Inside a reel's hollow crank shaft, a rod moves a flat key that selects the gear. A thumb pushes it in for low gear; a spring sends it back out for high.

Take the key's outer face, in low gear, as zero, plus toward the thumb. The key has a 2.2 mm hole in its middle and is fitted from the inner end. The shaft's bore is 5.1 mm up to 28.3, then 6.6 mm up to 66.3. The spring, 5.4 mm inside and 6.4 outside, stands on that step and must be 16 mm long in low gear; it pushes with about 5 N. A sideways latch plate, 1.52 mm thick, lies from 66.5 to 68.1 and bites 1 mm deep to hold low gear. The rod travels 6.2 mm out from there, and 0.7 mm further in as the latch drops.

A push button goes on the outer end, above a housing floor at 69.8 with a 7 mm hole. It must come off from outside for service. Salt water creeps in. 600 a year.

With about 5 N from the spring and a thumb's push, the load is small, so I chose for salt water: 316 stainless, turned on a centre because the rod is 75 mm long and slim. 303 would give cleaner threads, but the sulphur that does so also lets it pit in salt water. 316 is harder to cut, so the two small threads need sharp tools and a lower speed.

It is 5 mm thick through the narrow bore and steps up to 6.5 mm at 44.3. That step is the spring's outer seat and gives it its 16 mm. The latch groove starts at 66.5 and is 2.5 mm wide with a 4.5 mm neck. The spring holds the groove's inner wall against the latch, and the spare 1 mm of width covers the 0.7 mm of overtravel.

An M2 hole in the inner end takes the key's screw. The outer end has a shoulder at 70.8 and an M3 thread, relieved behind so that the button seats squarely. Even at the end of the overtravel the button stays 0.3 mm off the housing floor.

With a plain end, only the M2 screw would keep the round rod from turning with the button as it is unscrewed, and that turn loosens the screw inside the reel. So the threaded end has a screwdriver slot 0.5 mm wide and 1 mm deep, by which a blade holds the rod from outside. I ask the button's designer to take its M3 thread right through: its core of 2.5 mm lets a 2 mm blade reach the slot.

The part in CadQuery (millimetres):

```python
"""Shift rod, of stainless steel 316."""

from math import radians, tan
import cadquery as cq

LOW_GEAR_W = 7.5
LOW_GEAR_X = 46.3
LOW_DOG_DEPTH = 3.5
ROD_D = 5
ROD_BARREL_D = 6.5
ROD_STEP_X = 98
SHIFT_KEY_T = 2.66
SHIFT_OVER = 0.7
BUTTON_X = 124.5
BUTTON_THREAD = 4
ROD_RELIEF = 1.5
SLOT_W = 0.5
SLOT_DEPTH = 1
SHIFT_KEY_X = LOW_GEAR_X + LOW_GEAR_W - LOW_DOG_DEPTH + SHIFT_OVER
ROD_X = SHIFT_KEY_X + SHIFT_KEY_T
LATCH_X = 120.2
LATCH_BITE = 1
LATCH_GROOVE = 2.5


def turn(*corners, zero=0):
    """Revolves an outline of (diameter, height) corners about Z; heights count from zero."""
    outline = [(d / 2, z - zero) for d, z in corners]
    return cq.Workplane("XZ").polyline(outline).close().revolve(360, (0, 0), (0, 1))


def hole(diameter, depth):
    """A drilled hole that runs down from z = 0, with the drill's point beyond its depth."""
    return turn((0, 0), (diameter, 0), (diameter, -depth), (0, -depth - diameter / 2 / tan(radians(70))))


tip, neck, groove = BUTTON_X + BUTTON_THREAD, ROD_BARREL_D - 2 * LATCH_BITE, LATCH_X + LATCH_GROOVE
rod = turn((0, ROD_X), (ROD_D, ROD_X), (ROD_D, ROD_STEP_X), (ROD_BARREL_D, ROD_STEP_X), (ROD_BARREL_D, LATCH_X), (neck, LATCH_X), (neck, groove), (ROD_BARREL_D, groove),
           (ROD_BARREL_D, BUTTON_X), (2.3, BUTTON_X), (2.3, BUTTON_X + ROD_RELIEF), (3, BUTTON_X + ROD_RELIEF), (3, tip), (0, tip), zero=ROD_X)  # M3
rod = rod.faces(">Z").edges().chamfer(0.3)
rod = rod.cut(hole(2, 5.5).rotate((0, 0, 0), (1, 0, 0), 180))  # M2
rod = rod.cut(cq.Workplane("XY", origin=(0, 0, tip - ROD_X)).box(ROD_D, SLOT_W, 2 * SLOT_DEPTH))  # a blade through the button holds the rod here

result = rod
```
